A double-acting air cylinder with a 30 mm bore needs its piston. Supply is 6 bar, which gives 424 N, and the stroke is 45 mm. Rubber rings lie at both ends with 59 mm between their faces; the far one, on the rod's side, must be squeezed by 0.5 mm at the end. The lower air port enters from the side, centred 2 mm below the lower ring's face; its fitting is 9.7 mm across and may reach to 13 mm from the bore's axis. The rod is 12 mm across, with an M8 stud 14 mm long and an O-ring of 6 x 1.5 mm round its neck. The stud's end has a socket for a 4 mm hexagon key, which must be reached through the piston. A piston seal of 30 x 23 x 2.3 mm and a guide band of 3.9 x 1.5 mm are to be carried. Fitters must be able to unscrew the piston from its open end. 600 a year.

The height follows from the bumpers: 59 - 45 + 0.5 = 14.5 mm. Into that go a seal groove, a guide groove and the thread.

6061-T6 is strong enough for 424 N on an M8 thread 11.5 mm long, and it turns quickly from bar. The body is 29.6 mm across and never touches the bore. The band does the guiding: on a groove floor of 26.85 mm it stands at 29.85 mm. The seal's groove has a 23 mm floor and is 2.65 mm wide.

At the lower end a fitting can stand in the piston's way. Only a crown 25 mm across and 4 mm high comes down beside it: 0.5 mm clear of the fitting's end, with the wider body 1.1 mm above its thread.

On the rod's side, a socket 8.5 mm across and 3 mm deep holds the O-ring. Two 3 mm holes in the crown take a pin spanner. The thread runs right through, so that a key can hold the rod meanwhile.

The part in build123d (millimetres):

```python
"""Piston."""

from collections import namedtuple
from itertools import groupby
from math import radians, tan
from build123d import *

LEAD_IN = 0.3
BORE = 30
STROKE = 45
BARREL_H = 73.5
PORT_D = 9.728
BORE_FLOOR = 9.5
SPIGOT_H = 3
BUMPER_T = 3
BUMPER_RECESS = 2
CUSHION = 0.5  # the piston squeezes the upper bumper so far at the end of its stroke
ROD_THREAD = 8
PISTON_D, PISTON_SOCKET_D, PISTON_SOCKET_L = 29.6, 8.5, 3
CROWN_D, CROWN_H = 25, 4  # only the piston's crown comes down beside the lower port, and clears a G1/8 stud up to 9 long
SPANNER_X, SPANNER_D, SPANNER_DEEP = 7.5, 3, 4  # two holes in the crown, for a pin spanner
STRIP_D = 26.85
STRIP_Z = 5.2
STRIP_W = 4
RING_D, RING_Z, RING_W = 23, 10.5, 2.65
BUMPERS_Z = (BORE_FLOOR - BUMPER_RECESS, BARREL_H - SPIGOT_H + BUMPER_RECESS - BUMPER_T)
PISTON_Z = BUMPERS_Z[0] + BUMPER_T + STROKE
PISTON_H = BUMPERS_Z[1] + CUSHION - PISTON_Z
UP = (Align.CENTER, Align.CENTER, Align.MIN)
POINT = 140
Bore = namedtuple("Bore", "kind at way d depth drill drilled")


def drilled(at, way, d, depth):
    return Bore("drill", at, way, d, depth, d, depth)


def hole_size(hole):
    return hole.kind, hole.d, hole.depth


def flat_bottomed(hole):
    return hole.kind == "sink" or hole.d == PORT_D


def hole_shape(hole):
    r, core = hole.d / 2, hole.drill / 2
    mouth = [(r + LEAD_IN, 0), (r, LEAD_IN)] if hole.kind == "ream" else [(r, 0)]
    pilot = [(core, hole.depth), (core, hole.drilled)] if hole.drilled > hole.depth else []
    point = 0 if flat_bottomed(hole) else core / tan(radians(POINT / 2))
    with BuildPart() as shape:
        with BuildSketch(Plane.XZ):
            Polygon((0, 0), *mouth, (r, hole.depth), *pilot, (0, hole.drilled + point), align=None)
        revolve(axis=Axis.Z)
    return shape.part


def cut_holes(holes):
    for _, same in groupby(sorted(holes, key=hole_size), hole_size):
        same = list(same)
        hole, places = same[0], [Plane(h.at, z_dir=h.way) for h in same]
        with Locations(*places):
            add(hole_shape(hole), mode=Mode.SUBTRACT)


def rim(builder, d, z):
    return [e for e in builder.edges().filter_by(GeomType.CIRCLE) if abs(2 * e.radius - d) < 1e-3 and (e.arc_center - Vector(0, 0, z)).length < 1e-3]


def piston_holes():
    return [drilled((x, 0, 0), (0, 0, 1), SPANNER_D, SPANNER_DEEP) for x in (-SPANNER_X, SPANNER_X)]


with BuildPart() as piston:
    Cylinder(CROWN_D / 2, CROWN_H, align=UP)
    with Locations((0, 0, CROWN_H)):
        Cylinder(PISTON_D / 2, PISTON_H - CROWN_H, align=UP)
    for d, z, width in ((STRIP_D, STRIP_Z, STRIP_W), (RING_D, RING_Z, RING_W)):
        with BuildSketch(Plane.XY.offset(z)):
            Circle(BORE / 2)
            Circle(d / 2, mode=Mode.SUBTRACT)
        extrude(amount=width, mode=Mode.SUBTRACT)
    with Locations((0, 0, PISTON_H)):
        CounterBoreHole(ROD_THREAD / 2, PISTON_SOCKET_D / 2, PISTON_SOCKET_L)
    edges = ((CROWN_D, 0), (PISTON_D, CROWN_H), (PISTON_D, PISTON_H), (PISTON_SOCKET_D, PISTON_H))
    chamfer([edge for d, z in edges for edge in rim(piston, d, z)], LEAD_IN)
    cut_holes(piston_holes())

result = piston.part
```
